- 400,000 a year, two for each toy frog.
- Job: a bulging white eye on the head of a bath toy; a pupil is painted on later.
- Seat: a flat face 14.8 mm across in an ABS shell. Round it a shallow wall flares outward, 0.6 mm high over 1.2 mm; on the head's outer side it runs out at about 0.1 mm.
- The eye may rise up to 5 mm above the seat.
- Small children pick at it with fingernails, so it must offer no edge to pull on.
- Warm water, soap, and 30 minutes under 0.3 m of water.
- The same piece serves left and right.

A part that children pick at should be smooth and firmly bonded. White ABS, injection moulded, gives the colour without paint and bonds with solvent to the ABS seat.

The eye is 14.6 mm across, 0.1 mm clear of the seat all round, so the flared wall centres it. A straight edge 0.2 mm high stands beside that wall, and from there a single dome rises to 3.2 mm. Being round, it fits either side in any position.

The straight edge is this low because the wall slopes away from it and hides almost none of it. An edge of 0.8 mm would stand nearly all bare, and a fingernail could catch it. One of 0.2 mm is lower than a nail is thick, so the nail slides up onto the dome.

A solid dome would sink as it cools, and the pupil's paint would show it. The back is hollowed to leave 1.3 mm at the crown. What remains below is a flat ring 1.4 mm wide, about 58 mm² for the bond. The mould parts at this rim and needs no slides.

The part in FreeCAD (millimetres):

```python
"""Eye."""

import FreeCAD as App
import Part
from FreeCAD import Vector

EYE_D = 14.6
EYE_RISE = 3

r, inner = EYE_D / 2, EYE_D / 2 - 1.4


def dome(radius, rise, top):
    """Sphere with its top at height top, which is radius wide at rise below the top."""
    sphere_r = (radius**2 + rise**2) / (2 * rise)
    return Part.makeSphere(sphere_r, Vector(0, 0, top - sphere_r))


eye = Part.makeCylinder(r, EYE_RISE + 1)
eye = eye.common(dome(r, EYE_RISE, EYE_RISE + 0.2))  # the edge is too low for a fingernail to catch
eye = eye.cut(dome(inner, EYE_RISE - 1.1, EYE_RISE - 1.1))

result = eye
Part.show(result)
```
